Two UV-C lamps stand side by side on a mirror. A cover is wanted over their holders at the upper end and over their glass tips at the lower end, one piece that fits both.

- Datum: the fixing line, with M3 screws 25 mm to each side of the centre. The seats at both ends are 24 mm in front of the mirror.
- Upper end: the holders reach 9 mm behind the line, and the lamps' bases end 33 mm along the lamps. Holders and bases spread to 49 mm from the centre.
- Lower end: the glass begins 9 mm along, and a spring clip ends at 44 mm. Cover both.
- The glass comes to 20.8 mm in front of the mirror and mustn't be touched.
- Stay within 65 mm of the centre line, since the unit turns.
- Constant UV-C; jolts of 3 g.
- 1,800 a year.

UV-C makes most plastics brittle, so the cover is aluminium sheet, polished to throw light back rather than soak it up. Everything it covers lies behind one plane, so it stays flat: laser cut, tumbled, no bends.

It is 104 mm wide, 3 mm more on each side than the holders. From the fixing line it reaches 9 mm back, flush with the holders, and 61 mm along the lamps. That covers the bases with 28 mm to spare and the clip at the other end with 17, so the same piece serves both ends when turned round.

At 2 mm thick it weighs about 39 g. A jolt of 3 g puts about 1 N on the overhang, and the 3.2 mm gap to the glass stays open. Two 3.4 mm holes take the screws, and corners of 4 mm are kinder to the hands that change lamps.

The part in CadQuery (millimetres):

```python
"""Lamp strap. Covers the lamps' bases above and their tips below."""

import cadquery as cq

BAR_X = 25
LAMP_STRAP, LAMP_STRAP_EDGE, LAMP_STRAP_T = (104, 70), 9, 2

result = (
    cq.Workplane("XY")
    .center(0, LAMP_STRAP_EDGE - LAMP_STRAP[1] / 2)
    .rect(*LAMP_STRAP)
    .extrude(LAMP_STRAP_T)
    .edges("|Z")
    .fillet(4)
    .cut(
        cq.Workplane("XY")
        .pushPoints([(BAR_X, 0), (-BAR_X, 0)])
        .circle(3.4 / 2)
        .extrude(LAMP_STRAP_T)
    )
)
```
